Under a fishing drone's belly, one piece carries the bait, its release and the camera. It bolts to the flat roof of a recess 94 x 124 mm, whose middle is 6 mm ahead of the hull's centre, with four M3 screws at 40 mm to each side, 12 ahead of and 40 behind the hull's centre. Depths count from that roof. The bait's ring of 3 mm wire hangs at the centre on a 3 mm pin, 27.5 mm down, which slides sideways by 12 mm; the load is 30 N. The release servo's axis lies fore and aft, 13.5 mm to the right and 11.7 down, with ear screws on 48 x 10 mm. The camera tilts on a crosswise axis 48.6 mm ahead and 8.3 down, between its servo, with ear holes 27.8 mm apart, and a 6.7 mm trunnion. A crank on the release servo draws the pin by a flat link 2 mm thick, whose front face runs 3.9 mm behind the centre. Two 5 mm bosses on the roof, 27 mm to each side and 2 behind the centre, reach 3.3 mm down and locate the piece. A 12 mm collar for the leads, 6 mm to the left and 19 ahead, reaches 4.8 down, and a 14 mm lamp sits 32 mm to the left and 42.5 ahead. A cover is held from below by three 2.2 mm tapping screws: two 30 mm to each side and 10 ahead, where it seats 17.2 down, and one 30 mm to the left and 33 behind, where it seats 21.5 down. Everything gets wet with salt water. We need 3,000 a year, from a mould without slides.

Pin, crank and camera axes have to keep their places to each other, so one moulding carries them all. PA6 with 30% glass is stiff and holds screws well.

It is a 2 mm plate, 90 x 118 mm, with everything hanging from it, so the mould simply opens downward. The cross holes for pin, trunnion and servo screws would need slides; I drill them in a jig.

Two lugs hold the pin, with about 5.9 mm between them for the ring. The short lug is 4 mm thick and 7 wide. Half the load on the 15 mm² beside its 3.2 mm hole is 1 MPa, which is little. The plate works harder: from the short lug to the side screws, 15 N on 33 mm bends its 38 mm of width to about 20 MPa, and a snatch of three times the load to 60. Wet PA6 with 30% glass bears some 100 MPa, but sharp corners where the lugs meet the plate could double the 60 to 120. So the lugs have a 1 mm radius at the root, half the plate's thickness, with which the peak is some 1.5 times the 60, or 90 MPa. The long lug guides the pin when it is drawn back, and is cored through to avoid a thick lump. A web joins the lugs 7 mm above the pin's axis, clear of the ring.

Posts take the servo ears, and a 3 mm cheek with a 7 mm bore carries the trunnion. The plate is cut away above the camera.

CAD program (build123d, mm):

```python
"""Payload frame. The recess's roof is at z = 100, and x = y = 0 is the hull's centre; the nose points to -y, and the right side is -x."""

import math
from functools import cache
from build123d import *

DRAFT = 1
PILOT_D = 2.3
SMALL_BOSS_D = 5
SMALL_PILOT_D = 1.75
GROMMET_D = 9
RECESS, RECESS_Y, ROOF = (94, 124, 8), -6, 100  # belly recess for the camera and release unit
UNIT_SCREWS = [(x, y) for x in (-40, 40) for y in (-12, 40)]
BELLY_LEAD = (6, -19)
POWER_Y = 31
POWER_HOLES = (54, 58)
FRAME_T, COVER_WALL = 2, 1.5
COVER_FRONT = 81.3
COVER_LOW = 77
COVER_SCREWS = [(-30, -10, COVER_FRONT), (30, -10, COVER_FRONT), (30, 33, COVER_LOW)]
TILT_Y = -48.6
TILT_Z = 91.7
CAMERA_W = 26
TRUNNION_D = 7
CHEEK_X = 13.4
CHEEK_T = 3
TILT_SERVO = (22.8, 12.2, 6.8, 15.9, 32.3, (27.8, 0), 2.4, 6.1, 11.6, 4, 4.8, 3, 21)
RELEASE_SERVO = (38.6, 18.8, 10, 24.9, 54, (48, 10), 3.2, 9.4, 13, 1.5, 5.9, 4.1, 25)
EAR_T, TILT_EARS_X, RELEASE_EARS_Y = 2.5, -24.5, 23.3
CRANK_X = -13.5
CRANK_Z = 88.3
PLAY = 0.2
PIN_D = 3
PIN_Z = 72.5
LUGS, LUG_W, LUG_LOW = ((-15, -3), (3, 7)), 7, 68.5
LUG_ROOT = 1  # radius where the lugs meet the plate, on its stretched side


def tan(degrees):
    return math.tan(math.radians(degrees))


def post(d, tip, root, draft=DRAFT):
    """A drafted round post or core pin: d across at height tip, wider toward height root."""
    h, at = abs(root - tip), Plane((0, 0, tip), z_dir=(0, 0, root - tip))
    return Solid.make_cone(d / 2, d / 2 + h * tan(draft), h, at) if draft else Solid.make_cylinder(d / 2, h, at)


def rounded(size, grow, z):
    """A rounded rectangle (width, length, corner), grown all round, at height z."""
    with BuildSketch() as plan:
        RectangleRounded(size[0] + 2 * grow, size[1] + 2 * grow, size[2] + grow)
    return plan.face().moved(Pos(0, 0, z))


def block(size, tip, root, grow=0, draft=DRAFT):
    """A drafted rounded block: size + grow at height tip, wider toward height root."""
    ends = rounded(size, grow, tip), rounded(size, grow + abs(root - tip) * tan(draft), root)
    return Solid.make_loft([end.outer_wire() for end in ends], ruled=True)


def power_holes():
    return [(x * POWER_HOLES[0] / 2, POWER_Y + y * POWER_HOLES[1] / 2) for y in (-1, 1) for x in (-1, 1)]


TILT_SERVO_AT = Plane((TILT_EARS_X, TILT_Y, TILT_Z), x_dir=(0, -1, 0), z_dir=(1, 0, 0)).location
RELEASE_SERVO_AT = Plane((CRANK_X, RELEASE_EARS_Y, CRANK_Z), x_dir=(-1, 0, 0), z_dir=(0, -1, 0)).location
FRAME_Z = ROOF - FRAME_T


def ear_holes(servo):
    length, (along, across), axis = servo[0], servo[5], servo[7]
    return [Pos(axis - length / 2 + x, y, 0) for x in (-along / 2, along / 2) for y in sorted({-across / 2, across / 2})]


def hanger(x0, x1, y0, y1, low):
    """A drafted post that hangs from the payload frame's plate."""
    return block((x1 - x0, y1 - y0, 0.6), low, FRAME_Z + 0.5, draft=DRAFT / 2).moved(Pos((x0 + x1) / 2, (y0 + y1) / 2, 0))


@cache
def payload_frame_moulding():
    """The frame as it leaves the mould, before its cross holes are drilled."""
    half, front, rear, bay = RECESS[0] / 2 - 2, RECESS_Y - RECESS[1] / 2 + 2, RECESS_Y + RECESS[1] / 2 - 4, TILT_Y + 20
    tilt_face, release_face = TILT_EARS_X + EAR_T, RELEASE_EARS_Y - EAR_T
    posts = [hanger(tilt_face + 0.09, tilt_face + 5.2, y - 2.2, y + 2.2, TILT_Z - 3.5) for y in ((TILT_SERVO_AT * at).position.Y for at in ear_holes(TILT_SERVO))]
    posts += [hanger(x - 2.9, x + 2.9, release_face - 7.6, release_face - 0.16, CRANK_Z - 9) for x in ((RELEASE_SERVO_AT * at).position.X for at in ear_holes(RELEASE_SERVO)[::2])]
    with BuildPart() as frame:
        with BuildSketch(Plane.XY.offset(FRAME_Z)) as plate:
            Polygon((-half, front), (-CAMERA_W / 2 - 1, front), (-CAMERA_W / 2 - 1, bay), (CHEEK_X - 0.2, bay), (CHEEK_X - 0.2, TILT_Y - 9), (CHEEK_X + 8, TILT_Y - 9), (CHEEK_X + 8, bay), (half, bay), (half, rear), (-half, rear), align=None)
            fillet([v for v in plate.vertices() if abs(v.X) > half - 1], 6)
            with Locations((0, 33)):
                RectangleRounded(36, 22, 4, mode=Mode.SUBTRACT)
            for d, places in ((3.4, UNIT_SCREWS), (SMALL_BOSS_D + 0.5, power_holes()[:2]), (GROMMET_D + 4, [BELLY_LEAD])):
                with Locations(*places):
                    Circle(d / 2, mode=Mode.SUBTRACT)
        extrude(amount=FRAME_T)
        add([*posts, hanger(CHEEK_X, CHEEK_X + CHEEK_T, TILT_Y - 6.5, TILT_Y + 6.5, TILT_Z - 6)])
        add([hanger(*lug, -LUG_W / 2, LUG_W / 2, LUG_LOW) for lug in LUGS])
        fillet([e for e in frame.edges() if abs(e.center().Z - FRAME_Z) < 0.01 and abs(e.center().X) < 20 and abs(e.center().Y) < LUG_W], LUG_ROOT)
        add(hanger(LUGS[0][0] - 6, LUGS[0][0] + 1, LUG_W / 2 - 1.6, LUG_W / 2 - 0.05, PIN_Z + 3))  # keeps the link on the crank's peg
        add(hanger(LUGS[0][1] - 1, LUGS[1][0] + 1, -1.2, 1.2, PIN_Z + 7))
        add([post(SMALL_BOSS_D - 0.5, z + COVER_WALL, FRAME_Z + 0.5, DRAFT / 2).moved(Pos(x, y, 0)) for x, y, z in COVER_SCREWS])
        add([post(SMALL_PILOT_D - 0.1, z + 12, z, DRAFT / 2).moved(Pos(x, y, 0)) for x, y, z in COVER_SCREWS], mode=Mode.SUBTRACT)
        with Locations((LUGS[0][0] + 5, 0, 0)):  # the long lug is cored out from both ends
            add([block((6, LUG_W - 3.5, 0.5), PIN_Z + 12, mouth, draft=DRAFT / 2) for mouth in (LUG_LOW, ROOF)], mode=Mode.SUBTRACT)
    return frame.part


def frame_cross_holes():
    """Mouth, way, diameter and depth of each hole that is drilled in the frame."""
    holes = [((LUGS[1][1] + 0.2, 0, PIN_Z), (-1, 0, 0), PIN_D + PLAY, LUGS[1][1] - LUGS[0][0] + 1.5), ((CHEEK_X + CHEEK_T + 0.2, TILT_Y, TILT_Z), (-1, 0, 0), TRUNNION_D, CHEEK_T + 2.8)]
    for at, servo, d, depth in ((TILT_SERVO_AT, TILT_SERVO, SMALL_PILOT_D, 6.2), (RELEASE_SERVO_AT, RELEASE_SERVO, PILOT_D, 8.8)):
        holes += [(tuple((at * hole * Pos(0, 0, EAR_T)).position), tuple(Plane(at).z_dir), d, depth) for hole in ear_holes(servo)]
    return holes


with BuildPart() as frame:
    add(payload_frame_moulding())
    add([Solid.make_cylinder(d / 2, depth, Plane(mouth, z_dir=way)) for mouth, way, d, depth in frame_cross_holes()], mode=Mode.SUBTRACT)

result = frame.part
```
